The left upper arm of a serving robot is a steel plate between two shells. This is the shell on the body's side. Datum: 4 mm above the top of the arm, on the shells' seam; x back, y towards the body, z up along the arm.

- Seam, z/front/rear: −347/−60/−44 −344/−70/−34 −332/−85/−14 −300/−92/14 −245/−82/46 −170/−60/72 −105/−44/82 −52/−32/76 −24/−20/65 −10/−5/51 −4/13/33
- Plate: near face at y = −1. Tapping screws, 4.2 mm, stand 8.7 mm out of it at x,z = 14,−112 −2,−165 −20,−215.
- Shoulder bar: 50.8 mm round, leaves the plate at x = 20, z = −63, rising 12° towards the body. A cover about 70 mm across is bonded round it.
- Elbow block: 12.7 mm in x, 52 mm in z, centred on −53,−302.
- The forearm's skin comes to about 6 mm from the seam at the elbow's front edge.
- The plate carries all tray loads.
- 1,000 a year.

With the plate taking the load, this shell only has to close the arm and leave room for what passes through it. It is ABS, injection moulded, with a 3 mm wall that thins to about 2 mm along the elbow's edges, and shallow enough to open straight off the tool.

Three bosses receive the screws. Their faces stand at y = −1, 1 mm past the seam, so they seat on the steel and the shells' edges are not squeezed together.

The shoulder bar passes at a slant and rises about 4 mm on its way through. The hole is therefore 57.8 mm across at the seam and narrows to about 57 mm at the skin, 6 mm more than the bar, with its middle 2 mm higher than where the bar starts. The bonded cover hides that gap. The elbow block gets a slot of 14.1 × 53.4 mm, 0.7 mm clear all round.

The shell is up to 18 mm deep in the upper arm. At the elbow it thins to about 6 mm, so that the forearm can lie close alongside.

The model, in CadQuery:

```python
"""Arm inner left."""

import math
import cadquery as cq

SIDES = (1, -1)  # left, right
SHEET = 3.04
PLATE = 4.76
THICK = 6.35
WALL = 3.0
DRAFT = 1.5
SEAM = 0.3
BOSS_D = 8.4
PILOT_D = 3.3
PAN_Z = 17
ARM = tuple((*row, 0, 2.8, 2.4) for row in (  # the left one: x points back, the front of a row is the outer side
    (-347, -60, -44, -5, 5), (-344, -70, -34, -8, 5), (-332, -85, -14, -14, 6), (-300, -92, 14, -21, 6),
    (-245, -82, 46, -26, 11), (-170, -60, 72, -32, 15), (-105, -44, 82, -29, 18), (-52, -32, 76, -20, 13),
    (-24, -20, 65, -13, 9), (-10, -5, 51, -8, 7), (-4, 13, 33, -5, 5)))
LOWER_POST = 125.41
UPPER_POST = 75
LOWER_MAST = 605
UPPER_MAST = 242
BEAM = 40
FLOOR_Z = PAN_Z + WALL
FLOOR_TOP = FLOOR_Z + THICK
MIDDLE_Z = FLOOR_TOP + LOWER_POST
MIDDLE_TOP = MIDDLE_Z + SHEET
DECK_Z = MIDDLE_TOP + UPPER_POST
DECK_TOP = DECK_Z + THICK
WAIST_Z = DECK_TOP + LOWER_MAST
WAIST_TOP = WAIST_Z + PLATE
YOKE_Z = WAIST_TOP + UPPER_MAST
YOKE_TOP = YOKE_Z + PLATE
BEAM_Y, BEAM_Z = 20, YOKE_TOP + BEAM / 2
SPLAY, ARM_ORIGIN, CORE_Y = 12, (182, 0, 1174), -1
ELBOW_X = -53
ELBOW_Z = -302
ELBOW_BLOCK = (25.4, 12.7, 52)
STUB_D = 50.8
ARM_SCREWS = ((14, -112), (-2, -165), (-20, -215))  # x, z

BACK = (0, 1, 0)
SHOULDER_Z = (BEAM_Z - ARM_ORIGIN[2] + CORE_Y * math.sin(math.radians(SPLAY))) / math.cos(math.radians(SPLAY))  # on the arm


def bisect(keys, key):
    """The place in the sorted keys just after the last one that is not above the key."""
    low, high = 0, len(keys)
    while low < high:
        middle = (low + high) // 2
        if key < keys[middle]:
            high = middle
        else:
            low = middle + 1
    return low


def running(steps):
    """The distance covered before each step and after the last."""
    run = [0]
    for step in steps:
        run.append(run[-1] + step)
    return run


def between(keys, values, key):
    k = min(max(bisect(keys, key), 1), len(keys) - 1)
    return values[k - 1] + (values[k] - values[k - 1]) * (key - keys[k - 1]) / (keys[k] - keys[k - 1])


def section(z, x0, x1, front, back, mid, n_front, n_back, draft=0.0):
    """The outline at height z: two superellipses that meet at y = mid and lean in from there by the draft."""
    x, half, edges = (x0 + x1) / 2, (x1 - x0) / 2, []
    for deep, power in ((front - mid, n_front), (back - mid, n_back)):
        lean = min(math.tan(math.radians(draft)) * abs(deep), 0.6 * half)
        turns = [k * math.pi / 200 for k in range(201)]
        rise = [math.sin(t) ** (2 / power) if 0 < k < 200 else 0 for k, t in enumerate(turns)]
        fine = [complex(x + (half - lean * r) * math.copysign(abs(math.cos(t)) ** (2 / power), math.cos(t)), mid + deep * r) for t, r in zip(turns, rise)]
        run = running(abs(b - a) for a, b in zip(fine, fine[1:]))
        points = [between(run, fine, run[-1] * k / 14) for k in range(15)]
        ways = [cq.Vector(-lean, way * deep, 0).normalized() * (run[-1] / 14) for way in SIDES]
        edges.append(cq.Edge.makeSpline([cq.Vector(p.real, p.imag, z) for p in points], tangents=ways, parameters=list(range(15)), scale=False))
    return cq.Wire.assembleEdges(edges)


def faired(rows):
    """Many rows at even steps, on curves that pass through the given ones and never overshoot them."""
    steps = [math.hypot(b[0] - a[0], max(abs(v - u) for u, v in zip(a[1:5], b[1:5]))) for a, b in zip(rows, rows[1:])]
    rates = [[(v - u) / h for u, v in zip(a, b)] for a, b, h in zip(rows, rows[1:], steps)]
    slopes = [rates[0], *([2 * p * q / (p + q) if p * q > 0 else 0 for p, q in zip(a, b)] for a, b in zip(rates, rates[1:])), rates[-1]]
    run, out = running(steps), []
    for s in (run[-1] * i / 400 for i in range(400)):
        k = bisect(run, s) - 1
        t, h = (s - run[k]) / steps[k], steps[k]
        out.append([(1 + 2 * t) * (1 - t) ** 2 * a + t * (1 - t) ** 2 * h * p + t * t * (3 - 2 * t) * b + t * t * (t - 1) * h * q
                    for a, b, p, q in zip(rows[k], rows[k + 1], slopes[k], slopes[k + 1])])
    return [*out, rows[-1]]


def profile(fair, column, shift):
    line = [complex(r[0], r[column]) for r in fair]
    moved = [(a + b) / 2 + 1j * shift * (b - a) / abs(b - a) for a, b in zip(line, line[1:])]
    return [p.real for p in moved], [p.imag for p in moved]


def body(rows, depth=0.0):
    """The solid that lies so deep under the skin."""
    first, last = rows[0][0], rows[-1][0]
    fair = faired(rows)
    profiles = [profile(fair, i, shift) for i, shift in enumerate((depth, -depth, depth, -depth, 0, 0, 0), 1)]
    heights = [r[0] for r in fair]
    sections = []
    for k in range(30):
        picked = between(range(len(heights)), heights, (len(heights) - 1) * k / 29)
        z = between((first, last), (first + depth, last - depth), picked)
        sections.append(section(z, *(between(*line, z) for line in profiles), DRAFT))
    return cq.Workplane(obj=cq.Solid.makeLoft(sections))


def rod(d, start, way, length, draft):
    end_radius = d / 2 + length * math.tan(math.radians(draft))
    return cq.Workplane(obj=cq.Solid.makeCone(d / 2, end_radius, length, cq.Vector(*start), cq.Vector(*way)))


def boss(x, y, z, way):
    """A screw boss whose face lies at y and whose root is in the wall that way."""
    return rod(BOSS_D, (x, y, z), way, 45, 0.6).cut(rod(PILOT_D, (x, y, z), way, 45, -0.6))


ELBOW_SLOT = [size + 1.4 for size in ELBOW_BLOCK[1:]]


def make_arm_inner_left():
    stub_hole = rod(STUB_D + 7, (BEAM_Y, 0, SHOULDER_Z + 2), BACK, 30, -2)
    elbow_hole = (
        cq.Workplane("XZ", origin=(ELBOW_X, 0, ELBOW_Z))
        .rect(*ELBOW_SLOT)
        .extrude(-20)
        .edges("|Y")
        .fillet(1)
    )
    # All that lies past the flat parting
    behind = (
        cq.Workplane("XY")
        .box(1800, 900 + SEAM, 2700, centered=(True, False, False))
        .translate((0, -900, -900))
    )

    hollow = body(ARM, WALL).union(stub_hole).union(elbow_hole).union(behind)
    for x, z in ARM_SCREWS:
        hollow = hollow.cut(boss(x, CORE_Y, z, BACK))
    return body(ARM).cut(hollow)


result = make_arm_inner_left()
```
